Motors travel singly by parcel, and the ground shaft end and its key must arrive without dents, rust or loss. This part protects them until the pulley goes on.

- Shaft: 10.98 mm, projecting 26 mm from a 12 mm shoulder, against which the part may rest.
- Key: 4 mm wide, its top 7 mm from the axis. It begins 4 mm from the shoulder and runs to the shaft's end.
- Goes on and comes off by hand without tools, and doesn't fall off in the box.
- Must not scratch the ground surface.
- Thrown away or kept by the customer, so it must be cheap.
- 20,000 a year.

A soft push-on cup does all of this in one moulding, except keep off rust: its mouth stands open by 0.8 mm round the shoulder, and damp air reaches the steel. Shaft end and key are therefore wiped with rust-preventive oil before the cup goes on. The cup keeps the film from being rubbed off in the box, and the customer wipes it away before the pulley goes on. LDPE can't mark ground steel, and it stretches enough to grip without close tolerances.

The wall is 0.9 mm and stands clear of the shaft. Five narrow ribs inside do the gripping, with 0.15 mm of bite each at mid-length. The shaft pushes the ribs outward, and the thin wall between them can bend flatter, so the push stays light even on a shaft at the top of its tolerance.

The sixth place, where a rib would meet the key, is a raised channel. At the mouth it clears the key by 0.3 mm at each side and 0.35 mm on top, narrowing to about 0.1 mm at the shaft's end, and it keeps the key from working out of its slot.

The cup is 27.4 mm long, which leaves 0.5 mm between shaft end and crown when the mouth is level with the shoulder. A short cone at the mouth guides it on. Walls and ribs lean half a degree, so the part leaves its core.

The model, in CadQuery:

```python
"""Shaft cap. Its mouth lets in damp air, so shaft end and key are oiled before it goes on."""

from math import radians, tan
import cadquery as cq

FRONT_BEARING = (12, 17.1, 28)
SHAFT_D = 10.98
KEY_W = 4
KEYWAY_DEPTH = 2.5
CAP_D, CAP_WALL, CAP_L, CAP_R, CAP_GRIP = 15, 0.9, 27.4, 1.6, 0.15


def run(depth, angle):
    """How far a drafted wall leans over that depth."""
    return abs(depth) * tan(radians(angle))


KEYWAY_FLOOR = 11 / 2 - KEYWAY_DEPTH


def cap_body(inset):
    """A round cup with a raised channel over the key."""
    length, r = CAP_L - inset, CAP_D / 2 + 0.2 - inset
    body = (
        cq.Workplane(obj=cq.Solid.makeCone(r, r - run(length, 0.5), length))
        .faces(">Z").edges().fillet(CAP_R - inset)
    )
    width = KEYWAY_FLOOR + KEY_W + 0.35 + CAP_WALL - inset
    profile = (
        cq.Sketch()
        .rect(width, KEY_W + 0.6 + 2 * (CAP_WALL - inset))
        .vertices().fillet(CAP_WALL + 0.7 - inset)
        .reset()
    )
    channel = (
        cq.Workplane("XY", origin=(width / 2, 0, 0))
        .placeSketch(profile)
        .extrude(length - 0.1, taper=0.5)
        .faces(">Z").edges().fillet(CAP_WALL + 0.3 - inset)
    )
    return body.union(channel)


def cap_room():
    """Five ribs grip the shaft, and the thin wall bends between them."""
    room = cap_body(CAP_WALL)
    rib_plane = cq.Plane(
        origin=(SHAFT_D / 2 - CAP_GRIP + run(CAP_L / 2, 0.5), 0, 0),
        xDir=(0, 1, 0),
        normal=(1, 0, run(1, 0.5)),
    )
    rib = (
        cq.Workplane(rib_plane)
        .polyline([(-0.25, -0.1), (0.25, -0.1), (0.5, CAP_L), (-0.5, CAP_L)])
        .close()
        .extrude(2 * CAP_WALL)
    )
    for angle in range(60, 360, 60):
        room = room.cut(rib.rotate((0, 0, 0), (0, 0, 1), angle))
    lead_in = cq.Solid.makeCone(FRONT_BEARING[0] / 2 + 0.1, SHAFT_D / 2 - 0.3, 1.5)  # lead-in
    return room.union(cq.Workplane(obj=lead_in))


result = cap_body(0).cut(cap_room())
```
